The handle of a chuck key is a bar through its stem. The stem is 22.2 mm across, with a 12.5 mm honed cross hole, and the bar must stay centred in it without any extra part.

A turner pulls on both ends at once. The usual 83 N m should take no more than 400 N from either hand; full torque is 100 N m. The bar is used in coolant and gets knocked about. It must not bend for good. Make 3,000 a year.

Torque over hand force gives the length. At 300 mm, hands centred 40 mm in from the ends act 220 mm apart, so 83 N m takes 380 N from each, and full torque 455 N.

The bar holds itself by a press fit. Its middle, as long as the stem is thick, is 12.54 mm for a 12.5 mm hole. The arms are 12.4 mm, so one slides through freely before the middle bites, and a short taper leads from one size to the other.

Bending is highest where an arm leaves the stem: 455 N × 97 mm over a 12.4 mm round is about 236 MPa. Tempered 42CrMo4 stays well clear of a permanent bend, even after a knock. It comes as bright bar, so only the ends are turned, with 1.5 mm chamfers for the palms; centreless grinding then gives the two diameters, and blackening follows.

The part in build123d (millimetres):

```python
"""Crossbar."""

from build123d import *

SHANK_D = 22.225
SHANK_CHAMFER = 1.5
CROSSBAR_D = 12.5
CROSSBAR_LENGTH = 300
CROSSBAR_TIGHT, CROSSBAR_FREE = 0.04, 0.1  # its middle is pressed in, its arms pass the hole


def turned(outline):
    """A body of revolution about z, from its (r, z) corners."""
    with BuildPart() as body:
        with BuildSketch(Plane.XZ):
            Polygon(*outline, align=None)
        revolve(axis=Axis.Z)
    return body.part


seat, arm, end = (CROSSBAR_D + CROSSBAR_TIGHT) / 2, (CROSSBAR_D - CROSSBAR_FREE) / 2, CROSSBAR_LENGTH / 2
with BuildPart() as bar:
    add(turned([(0, 0), (seat, 0), (seat, SHANK_D / 2), (arm, SHANK_D / 2 + SHANK_CHAMFER),
                (arm, end - SHANK_CHAMFER), (arm - SHANK_CHAMFER, end), (0, end)]))
    mirror(about=Plane.XY)

result = bar.part
```
